We need the toothed inner sheet of a servo motor's stator, 1,380,000 a year, stacked 115 mm long. It carries twelve coils, wound beforehand on bobbins that must go on from outside.

From the motor axis: the rotor is 61.2 mm in diameter and wants a running gap of 0.65. Each bobbin has an opening about 9.24 wide, and its inner face should rest at 32.45 radius. The yoke outside has twelve notches, 9.06 wide with floors at 50.47 radius, the first at 15°. Every sheet must touch it for earth.

Peak torque is 56 N m, or about 150 N sideways on each tooth at the bore. The field alternates at 130 Hz, and torque should be smooth.

Bobbins that go on from outside need teeth open at their outer ends, so the teeth must be joined at the bore. Thin bridges do this and keep each sheet in one piece.

A bridge is 0.6 mm thick and about 5.6 mm long. It leaks flux past the gap, but saturates: at 2 T it passes 2 × 0.0006 × 0.115 = 0.14 mWb, about 8 % of what a tooth carries at 1.6 T. The shoes are only 11 mm wide, which leaves the bridges long, so that they saturate evenly and torque stays smooth.

The bore is 62.5 mm for the running gap. Teeth are 9 mm wide with parallel sides. At 32.45 mm radius the shoe steps out 0.75 mm on each side, and the bobbin stops there. The tips reach 50.5 mm, 0.03 mm more than the yoke's notches, for a shrink fit with metal contact.

The sheet is M400-50A, 0.5 mm thick, stamped in a progressive die.

The part in CadQuery (millimetres):

```python
"""Star lamination."""

import math
import cadquery as cq

SHEET = 0.5  # with its coating. Every stack is built to height under load, within 0.25, by adding or leaving out sheets: the counts are nominal
TEETH = 12
TOOTH_ANGLE = 360 / TEETH
FIRST_TOOTH = TOOTH_ANGLE / 2
BORE_D = 62.5
BRIDGE_T = 0.6  # joins the shoes, and saturates
SHOE_R = 32.45
SHOE_W = 10.5
SHOE_TIP_W = 11  # narrow shoes leave long bridges, which saturate evenly and keep the torque smooth
TOOTH_W = 9
TOOTH_TIP = 50.5
TOOTH_ANGLES = [FIRST_TOOTH + TOOTH_ANGLE * k for k in range(TEETH)]


def turned(point, angle):
    x, y = point
    c, s = math.cos(math.radians(angle)), math.sin(math.radians(angle))
    return (x * c - y * s, x * s + y * c)


def star_outline():
    bridge = BORE_D / 2 + BRIDGE_T
    shoe_tip = math.sqrt(bridge**2 - (SHOE_TIP_W / 2) ** 2)
    flank = [(shoe_tip, SHOE_TIP_W / 2), (SHOE_R, SHOE_W / 2), (SHOE_R, TOOTH_W / 2), (TOOTH_TIP, TOOTH_W / 2)]
    tooth = [(x, -y) for x, y in flank] + flank[::-1]
    star = cq.Workplane("XY").moveTo(*turned(tooth[0], FIRST_TOOTH))
    for angle in TOOTH_ANGLES:
        for point in tooth[1:]:
            star = star.lineTo(*turned(point, angle))
        star = star.threePointArc(
            turned((bridge, 0), angle + TOOTH_ANGLE / 2),
            turned(tooth[0], angle + TOOTH_ANGLE),
        )
    return star.close()


lamination = star_outline().moveTo(0, 0).circle(BORE_D / 2).extrude(SHEET)

result = lamination
```
